- Closes the gap between a centre pin and the alumina tube it runs through. Vacuum on one side, room air on the other.
- Datum: the tube's flat end, 4.2 mm outside and 2.2 mm inside, metallised for brazing.
- Kovar pin on the same axis: 2.15 mm across from 0 to 2.5 mm, then a shoulder 3 mm across, which rests on this piece and sets the pin's depth.
- Before the pin goes in place, a socket 2.15 mm across passes through.
- Around it: the shield's bore, 6.6 mm, at 1 kV. Keep at least 1 mm clear.
- Plugs push or pull the pin with up to 13.3 N.
- One furnace run near 840 C, then -196 to 450 C.
- Quantity: 1,200 a year.

Two seals meet here, one on a ceramic face and one round a metal pin, so the piece is a thin disc with a hub. Kovar matches both neighbours' expansion. It is turned, reamed and parted off; the parted face is lapped flat for the ceramic braze, and the piece is nickel plated.

The disc is 4.2 mm across, the same as the tube's end, and clears the shield by 1.2 mm. It is 0.5 mm thick, so it puts little force on the ceramic as it cools.

The hub is 3.2 mm across and brings the total height to 2.5 mm, where the pin's shoulder rests. That height gives a long braze round the pin: 13.3 N / 16.9 mm² = 0.8 MPa. The face braze sees 13.3 / 10 = 1.3 MPa. The 2.2 mm hole passes the socket and leaves 0.025 mm a side for filler.

The part in OpenSCAD (millimetres):

```openscad
// Seal washer. Its face seals on the alumina tube, its hub on the pin.

$fn = 96;

METAL_PLAY = 0.05;
PIN_D = 2.15;
STUB_D = 4.2;
WASHER_T = 0.5;
HUB_D = 3.2;
HUB_L = 2.5;
WASHER_HOLE = PIN_D + METAL_PLAY;
eps = 0.01;

module washer() {
    difference() {
        union() {
            cylinder(d = STUB_D, h = WASHER_T);
            cylinder(d = HUB_D, h = HUB_L);
        }
        translate([0, 0, -eps])
            cylinder(d = WASHER_HOLE, h = HUB_L + 2 * eps);
    }
}

washer();
```
